Design the rear cover of a toy robot's base. It closes the chassis, holds the torso's waist and catches the cell door's tabs. Dimensions in mm: x from the middle, y rearward from the joint with the front cover, z from the floor.

- Chassis rear face: y 31.5; three 2.6 × 8 pan-head screws at (x, z) = (±15, 31.7) and (0, 44.3).
- Door tabs: 6 wide at x ±14.7, underside z 12.1, reaching y 33.9. Each pulls down with 22 N when a child tugs the door.
- Waist: shoulder radius 19.5 at z 63.2; neck radius 15.5, 2.6 high; flange radius 17.3. A key at the rear, 3 wide and 1.2 proud of the neck, must stop rotation. The rear half of the waist presses down with 55 N.
- Switch cap: 6 × 4.4, centred at x −9, z 52.4, sliding 2 in all along x.
- Gear cases stand out beyond x ±31.3, up to z 27.8.
- Side plates fill the cover's open sides from x ±31.3 outward, 0.1 inside its wall.
- Front cover: has a 1.2 lip at the top of the joint.
- The tyres reach y 48; stay ahead of them.

Yellow, 50,000 a year, dropped from 850 mm.

The door tabs set the hardest task, because they pull down on the lower edge, far from any screw. I mould the cover in ABS, drawn to the rear, with the colour in the plastic.

A ledge about 1.6 mm thick runs under both tabs, 0.35 mm behind the chassis. Alone, it would hang only from the outer wall. So a 0.9 mm rib on each side of each tab ties it to the screw well above, and the 22 N goes up into the screw at z 31.7.

The half collar fits the waist's groove and carries its 55 N, which the three screws pass to the chassis at about 18 N each. The load also tips the cover, as it bears about 20 mm ahead of the screws: 55 × 20 = 1,100 N mm, over the 15.5 mm from the top of the chassis boss at the upper screw, z 47.2, down to the lower screws, pulls each of those two with about 35 N. Their thread in the chassis holds several times that. A 3.3 mm notch at the collar's rear takes the 3 mm key and stops the torso turning. A rebate receives the front cover's lip.

The switch opening is 8.6 × 5 mm: the cap plus its 2 mm travel and 0.3 mm play all round. Two lower corners are cut away up to z 28, which leaves 0.2 mm above the gear cases.

The model, in build123d:

```python
"""Base back."""

import math
from collections import namedtuple
from functools import cache
from build123d import *

DRAFT = 0.7
SEAT_DRAFT = 5  # on the ring faces of the waist's seat
FIT = 0.2  # play between mouldings
WALL = 1.6
LIP_LENGTH, LIP_INSET = 1.2, 1.05  # the step joint with the front cover
Screw = namedtuple("Screw", "d length head_d head_h pilot boss well floor")
LARGE = Screw(2.6, 8, 4.9, 2.16, 2.0, 5.4, 5.4, 1.4)
WELL_WALL = 1.2
SIDE_PLAY = 0.3
WAIST_R, WAIST_Z = 19.5, 63.2
WAIST_SPIGOT_R, WAIST_FLANGE_R, WAIST_GROOVE = 15.5, 17.3, 2.6
KEY_WIDTH, KEY_HEIGHT = 3, 1.2  # stops the torso turning on the base
BASE_Z, BASE_HALF_WIDTH = 10.5, 40.7
BASE_PROFILE = [(-29.5, 0, 0), (-38, 23, 30), (-38.2, 38, 80), (-36.6, 60.2, 13), (0, 62.3, 100),  # y, z, corner radius
                (36.6, 60.2, 13), (38.2, 38, 80), (37.6, 0, 0)]  # the back
HOOD_STEP, HOOD_Z, HOOD_EDGE, APRON_EDGE = 0.8, 33.8, 1.9, 1.1
BASE_WALL = HOOD_STEP + WALL
KEEL_X, KEEL_ANGLE = 33, 31  # the underside slopes up from here towards both sides
LOW_WELL_Z, HIGH_WELL_Z = 31.7, 44.3
BACK_WELLS = [(-15, LOW_WELL_Z), (15, LOW_WELL_Z), (0, HIGH_WELL_Z)]
NOSE_Y, NOSE_R, NOSE_Z = -29.9, 6.9, 14  # a nose on the front cover only, not built here
CELL_LENGTH = 50.3
CELL_PITCH = 14.7
CONTACT_THICKNESS = 0.5
NUB_HEIGHT = 0.6
SPRING_FITTED = 4
BAY_HALF_WIDTH = 29.45
BAY_FRONT = -26
BAY_BACK = BAY_FRONT + CELL_LENGTH + SPRING_FITTED + NUB_HEIGHT + 2 * CONTACT_THICKNESS
CHASSIS_X = BAY_HALF_WIDTH + WALL
CHASSIS_BACK = BAY_BACK + WALL
DOOR_TAB_X = CELL_PITCH
LEDGE_GAP = 0.35  # between the chassis and the ledge in the base back
LEDGE_RIB, LEDGE_RIB_SPAN, LEDGE_RIB_LEAN = 0.9, 7.6, 5  # a rib on each side of each tab hangs the ledge from the screw well above it
TYRE_D = 30
AXLE_AT = (33, TYRE_D / 2)
LID_X = 31.3
GEAR_ROOM, GEARBOX_WALL = 11.5, 1.3
BOARD_Z = 48.6
BOARD_THICKNESS = 1.6
BOARD_TOP = BOARD_Z + BOARD_THICKNESS
SWITCH = (8.6, 4.4, 4.4)
SWITCH_AT = (-9, 28.6)
SWITCH_TRAVEL = 2
SWITCH_Z = BOARD_TOP + SWITCH[2] / 2
SLIDER = (6, 4.4, 9)


def slope(length, angle=DRAFT):
    return length * math.tan(math.radians(angle))


def facing(name, at):
    """A sketch plane that looks along an axis; its points are (x, z) from front and back, (x, y) from above."""
    return {"front": Plane.XZ.offset(-at), "up": Plane.XY.offset(at)}[name]


def slab(x0, x1, y0, y1, z0, z1, mode=Mode.ADD):
    add(Solid.make_box(x1 - x0, y1 - y0, z1 - z0, Plane(origin=(x0, y0, z0))), mode=mode)


def pegs(plane, points, d, length, mode=Mode.ADD, draft=DRAFT):
    """Round features that are d across on the plane and widen by the draft along its normal; a negative length runs against it."""
    way, end_d = plane.z_dir * math.copysign(1, length), d + 2 * slope(abs(length), draft)
    places = [Plane(plane.from_local_coords(p), x_dir=plane.x_dir.rotate(Axis((0, 0, 0), way), 100), z_dir=way) for p in points]
    add([Solid.make_cone(d / 2, end_d / 2, abs(length), p) if draft else Solid.make_cylinder(d / 2, abs(length), p) for p in places], mode=mode)


def well_tubes(plane, points, screw, length, draft=DRAFT):
    pegs(plane, points, screw.well + 2 * WELL_WALL, length, draft=draft)


def wells(plane, points, screw, length, draft=DRAFT):
    """Deep seats for screw heads, from the joint face outward."""
    pegs(plane, points, screw.d + 0.2, length, Mode.SUBTRACT, 0)
    pegs(plane.offset(math.copysign(screw.floor, length)), points, screw.well, length, Mode.SUBTRACT, draft)


def blocks(plane, points, size, height, mode=Mode.ADD, draft=DRAFT):
    """Oblong features, of that size on the plane, that narrow by the draft; a negative height runs against its normal."""
    less = 2 * slope(abs(height), draft)
    ends = [(plane, size), (plane.offset(height), (size[0] - less, size[1] - less))]
    add([Solid.make_loft([Wire.make_polygon([at.from_local_coords((x + i * w / 2, y + j * h / 2)) for i, j in ((-1, -1), (1, -1), (1, 1), (-1, 1))])
                          for at, (w, h) in ends], ruled=True) for x, y in points], mode=mode)


def turned(profile, mode=Mode.ADD):
    """A ring or plug from its (radius, z) corners."""
    with BuildSketch(Plane.YZ) as section:
        Polygon(*profile, align=None)
    revolve(section.sketch, Axis.Z, mode=mode)


def both_sides(points):
    return [points, [(-x, z) for x, z in reversed(points)]]


WAIST_DISH = slope(WAIST_R - WAIST_SPIGOT_R, SEAT_DRAFT)
BASE_LIPS = [(-38, -WAIST_R - 2), (WAIST_R + 2, 38)]


@cache
def base_outline(inset):
    """The base from the side; it runs on below the underside."""
    with BuildSketch() as outline:
        Polygon(*[(y, z) for y, z, _ in reversed(BASE_PROFILE)], align=None)
        for y, z, radius in BASE_PROFILE:
            if radius:
                fillet(outline.vertices().sort_by_distance((y, z, 0))[0], radius)
        if inset:
            offset(amount=-inset)
    return outline.sketch


def base_prism(inset, mode=Mode.ADD):
    extrude(Plane.YZ * base_outline(inset), 50, both=True, mode=mode)


def keel(inset=0.0):
    """The underside from the front: flat in the middle, sloping up at both sides."""
    z, x = BASE_Z + inset, KEEL_X - slope(inset, KEEL_ANGLE / 2)
    half = [(x, z), (55, z + slope(55 - x, KEEL_ANGLE)), (55, 80)]
    return [corner for side in both_sides(half) for corner in side]


def base_skin(way, inset, edge):
    """Hood or apron of the front (way -1) or back (way 1), with rounded sides."""
    with BuildPart() as skin:
        base_prism(inset)
        blocks(facing("front", -3 * way), [(0, 35)], (2 * (BASE_HALF_WIDTH - inset), 100), -45 * way, Mode.INTERSECT)
        sides = [e for e in skin.edges() if abs(e.center().X) > 30]
        fillet([e for e in sides if e.center().Z > 2 and e.center().Y * way > -2.9], edge)
    return skin.part


def base_shell(way, hood_edge, places, joint):
    """What both shells share: hood over apron, the collar for the waist, and the screw wells."""
    with BuildPart() as hood:
        with BuildSketch(Plane.XZ):
            Polygon((-50, HOOD_Z), *hood_edge, (50, HOOD_Z), (50, 70), (-50, 70), align=None)
            with Locations((0, HIGH_WELL_Z)):
                Circle(LARGE.well / 2 + 1.4)
        extrude(amount=50, both=True)
        add(base_skin(way, 0, HOOD_EDGE), mode=Mode.INTERSECT)
    with BuildPart() as tubes:
        well_tubes(joint, places, LARGE, -12 * way)
        base_prism(BASE_WALL - 0.5, Mode.INTERSECT)
    with BuildPart() as shell:
        add(base_skin(way, HOOD_STEP, APRON_EDGE))
        add(hood.part)
        turned([(0, 55), (WAIST_R, 55), (WAIST_R, WAIST_Z), (10, WAIST_Z - slope(WAIST_R - 10, SEAT_DRAFT)), (0, 60)])
        if way < 0:
            pegs(facing("up", NOSE_Z), [(0, NOSE_Y)], 2 * NOSE_R, 14, draft=0)
        with BuildSketch(Plane.XZ):
            Polygon(*keel(), align=None)
        extrude(amount=-50 * way, mode=Mode.INTERSECT)
        base_prism(BASE_WALL, Mode.SUBTRACT)
        add(tubes.part)
        wells(joint, places, LARGE, -12 * way)
        bore, pocket, under = WAIST_SPIGOT_R + FIT, WAIST_FLANGE_R + FIT, WAIST_Z - WAIST_DISH - WAIST_GROOVE + FIT
        turned([(0, 55), (pocket, 55), (pocket, under - slope(pocket - bore, SEAT_DRAFT)), (bore, under), (bore, 70), (0, 70)], Mode.SUBTRACT)
    return shell.part


def base_step(play):
    with BuildPart() as step:
        for x0, x1 in BASE_LIPS:
            slab(x0 - play, x1 + play, -0.5, LIP_LENGTH + play, 50, 70)
        base_prism(BASE_WALL - LIP_INSET - 0.75 * play, Mode.INTERSECT)
        base_prism(BASE_WALL + play, Mode.SUBTRACT)
    return step.part


gear_case_top = AXLE_AT[1] + GEAR_ROOM + GEARBOX_WALL
joint, ledge_z = facing("front", CHASSIS_BACK), BASE_Z + WALL / 2
with BuildPart() as ribs:
    with BuildSketch(joint.offset(-LEDGE_GAP)), Locations(*[(s * DOOR_TAB_X, ledge_z) for s in (-1, 1)]):
        for width, mode in ((LEDGE_RIB_SPAN + 2 * LEDGE_RIB, Mode.ADD), (LEDGE_RIB_SPAN, Mode.SUBTRACT)):
            Trapezoid(width, LOW_WELL_Z - ledge_z, 90 - LEDGE_RIB_LEAN, align=(Align.CENTER, Align.MIN), mode=mode)
    extrude(amount=-6, taper=-DRAFT)
    base_prism(BASE_WALL - 0.5, Mode.INTERSECT)
    pegs(joint, BACK_WELLS, LARGE.well + WELL_WALL, -12, Mode.SUBTRACT)
with BuildPart() as shell:
    add(base_shell(1, [], BACK_WELLS, joint))
    add(base_step(FIT), mode=Mode.SUBTRACT)
    blocks(facing("front", 36), [(0, ledge_z)], (2 * CHASSIS_X, WALL - 0.05), 36 - CHASSIS_BACK - LEDGE_GAP)  # the door's tabs lie on this ledge
    add(ribs.part)
    blocks(Plane.XZ, [(0, WAIST_Z)], (KEY_WIDTH + 2 * FIT + 0.2, 9), -(WAIST_SPIGOT_R + KEY_HEIGHT + FIT), Mode.SUBTRACT, 0.5)
    blocks(facing("front", 28), [(SWITCH_AT[0], SWITCH_Z)], (SLIDER[0] + SWITCH_TRAVEL + 2 * SIDE_PLAY, SLIDER[1] + 2 * SIDE_PLAY), -12, Mode.SUBTRACT, 0)
    blocks(facing("front", 34), [(s * (LID_X - 0.15 + 10), gear_case_top + FIT - 15) for s in (-1, 1)], (20, 30), -6, Mode.SUBTRACT, -DRAFT)  # the gear cases stand out here

result = shell.part
```
